- A tyre for an indoor robot's hub motor. It can't go flat, and changes with hand tools.
- Datum: the tyre's mid-plane, positive toward the outer side.
- It sits on a steel cup 67.6 mm across, from -19.9 to +19.7, with a 6 mm radius at the outer end.
- Inner side: a metal flange 75 mm across, from -19.9 to -21.5. Its edge has 30 round notches, 6.2 mm wide, centred on a 77 mm circle.
- Outer side: a removable cover 67.4 mm across, whose back face is at +20.
- Loads: 98 N down, 78 N sideways in turns, 2 N m of drive.
- Room: 115 mm across and 50 wide. At 115 rpm it must roll at least 0.5 m/s, on smooth and mopped floors.
- 30,000 a year.

No air means solid rubber. I choose natural rubber, compression-moulded, 100.7 mm across and 43 wide, which rolls 0.61 m/s at 115 rpm.

The bore is 65.6 mm, so it stretches 3% onto the cup and grips without glue. At the outer end a lip wraps the cup's radius, and the cover squeezes it by 0.4 mm. At the inner end the rubber is recessed to the flange's outline with 0.1 mm play and fills its notches, so the drive is positive even if the grip slips.

Thirty 3.7 mm holes run right through, one in each notch. They take out about 14 cm³ of rubber and leave a 1.15 mm wall round each hole there.

The tread is crowned, down to 91.8 mm at the edges, so that less of it scrubs in a turn. A 5 mm centre rib keeps contact unbroken between 30 curved lugs a side. The lugs' flanks lean 24°, so four mould segments draw freely up to 24° from their middles. Toward the joints, at 45°, the flanks still undercut by up to 1.2 mm, and the rubber lugs bend aside as the segments strip.

The model, in FreeCAD:

```python
"""Tyre."""

import math
import FreeCAD as App
import Part
from FreeCAD import Vector

TYRE_D, TYRE_W = 100.7, 43
R, SIDE = TYRE_D / 2, TYRE_W / 2
SHOULDER_R = 45.9
FLOOR_R, FLOOR_EDGE_R = 48.1, 43.9  # bottom of the tread, in the middle and at the sidewall
RIB_W = 5
LUGS = 30  # a side, and as many holes in the sidewall
LUG_TIP = [(1.1, 5.5, -1), (0.9, 4.5, -0.8), (2.3, 4.1, 0.3)]  # degrees round the axle, mm from the middle, way that the flank leans
LUG_BACK = [(8, 6.4, 1), (14, 10, 1), (18, 13.7, 1), (20.5, 17.6, 1), (22, 22, 1)]
LUG_FACE = [(4, 7.8, -1), (8, 10.8, -1), (11, 14, -1), (13, 17.5, -1), (14.6, 22, -1)]
LUG_LEAN = 0.45  # the flanks slope, so that the tread strips from four mould segments
HOLE_D, HOLE_PCD, HOLE_START = 3.7, 77, 6  # the holes go right through
RECESS_D = 68
STRETCH = 1  # a side; the bore is drawn as moulded, 3% under the cup, and the outside as it stands once stretched on
LIP_D, LIP_SQUEEZE, SHOULDER_SQUEEZE = 61.5, 0.4, 0.3  # the outer cover clamps the lip, and the inner flange a square shoulder
COVER_T = 1.5  # thickness of the outer cover at its edge
CUP_D = 67.6
CUP_CORNER = 6
CUP_FRONT, CUP_RIM = 19.7, -19.9
REAR_FLANGE_D, SCALLOP_D, RECESS_PLAY = 75, 6.2, 0.1  # the inner flange stops and drives the tyre

ORIGIN, AXLE = Vector(0, 0, 0), Vector(0, 0, 1)


def polar(shape, start=0):
    """Copies of a shape round the axle, one for each lug."""
    return [shape.rotated(ORIGIN, AXLE, start + i * 360 / LUGS) for i in range(LUGS)]


def spline(points):
    curve = Part.BSplineCurve()
    curve.interpolate(points)
    return curve.toShape()


def crown(middle_r, edge_r):
    top, bottom = Vector(edge_r, 0, SIDE), Vector(edge_r, 0, -SIDE)
    sides = Part.makePolygon([top, Vector(0, 0, SIDE), Vector(0, 0, -SIDE), bottom])
    arc = Part.Arc(bottom, Vector(middle_r, 0, 0), top).toShape()
    return Part.Face(Part.Wire(sides.Edges + [arc])).revolve(ORIGIN, AXLE, 360)


def lug_outline(x):
    """One lug, cut by a plane at x from the axle."""
    def point(angle, z, way):
        turn = math.radians(angle - 360 / LUGS)
        depth = R - (R - SHOULDER_R) * (z / SIDE) ** 2 - x / math.cos(turn)
        return Vector(x, x * math.tan(turn) + way * LUG_LEAN * (depth - 0.6), z)

    tip, back, face = ([point(*p) for p in row] for row in (LUG_TIP, LUG_BACK, LUG_FACE))
    return Part.Wire([
        spline(tip),
        spline([tip[-1]] + back),
        Part.LineSegment(back[-1], face[-1]).toShape(),
        spline([tip[0]] + face),
    ])


def flange_outline(play):
    """The inner flange: thirty teeth, between which the rubber round each hole of the tyre sits."""
    disc = Part.Face(Part.Wire(Part.makeCircle(REAR_FLANGE_D / 2 + play)))
    scallop = Part.Face(Part.Wire(Part.makeCircle(SCALLOP_D / 2 - play, Vector(HOLE_PCD / 2, 0, 0))))
    # the disc's seam is turned into a scallop, so that every tooth has one whole face
    return disc.rotated(ORIGIN, AXLE, HOLE_START).cut(polar(scallop, HOLE_START)).Faces[0]


def tyre_room():
    """What the mould's halves leave open for the cup and the outer cover."""
    bore, lip_z, shoulder = CUP_D / 2 - STRETCH, SIDE - COVER_T + LIP_SQUEEZE, CUP_RIM - SHOULDER_SQUEEZE
    corner, bend, lip_root = (
        Vector(r, 0, CUP_FRONT - CUP_CORNER + math.sqrt(CUP_CORNER ** 2 - (r - CUP_D / 2 + CUP_CORNER) ** 2))
        for r in (bore, (bore + LIP_D / 2) / 2, LIP_D / 2)
    )
    sides = Part.makePolygon([
        lip_root,
        Vector(LIP_D / 2, 0, lip_z),
        Vector(RECESS_D / 2, 0, lip_z),
        Vector(RECESS_D / 2, 0, SIDE),
        Vector(0, 0, SIDE),
        Vector(0, 0, -SIDE),
        Vector(CUP_D / 2, 0, -SIDE),
        Vector(CUP_D / 2, 0, shoulder),
        Vector(bore, 0, shoulder + 2 * STRETCH),
        corner,
    ])
    arc = Part.Arc(corner, bend, lip_root).toShape()
    return Part.Face(Part.Wire(sides.Edges + [arc])).revolve(ORIGIN, AXLE, 360)


def tread():
    """Carcass, centre rib and lugs, before the bore and the holes."""
    # the crowns are turned half round, to keep their seams off the lug
    lug = Part.makeLoft([lug_outline(FLOOR_EDGE_R - 1.5), lug_outline(R)], True, True)
    lug = lug.common(crown(R, SHOULDER_R).rotated(ORIGIN, AXLE, 180))
    lug = lug.cut(crown(FLOOR_R - 0.3, FLOOR_EDGE_R - 0.3).rotated(ORIGIN, AXLE, 180))
    lug = lug.Solids[0]
    other_lug = lug.mirror(ORIGIN, AXLE)

    rib = crown(R, SHOULDER_R).common(Part.makeCylinder(R + 1, RIB_W, Vector(0, 0, -RIB_W / 2)))
    carcass = crown(FLOOR_R, FLOOR_EDGE_R).fuse(rib).removeSplitter()
    return carcass.multiFuse(polar(lug) + polar(other_lug)).removeSplitter()


tyre = tread().cut(tyre_room())

flange = flange_outline(RECESS_PLAY).extrude(Vector(0, 0, SIDE + CUP_RIM - SHOULDER_SQUEEZE))
tyre = tyre.cut(flange.translated(Vector(0, 0, -SIDE)))

hole = Part.makeCylinder(HOLE_D / 2, 2 * TYRE_W, Vector(HOLE_PCD / 2, 0, -TYRE_W))
tyre = tyre.cut(polar(hole, HOLE_START))

result = tyre.removeSplitter()
Part.show(result)
```
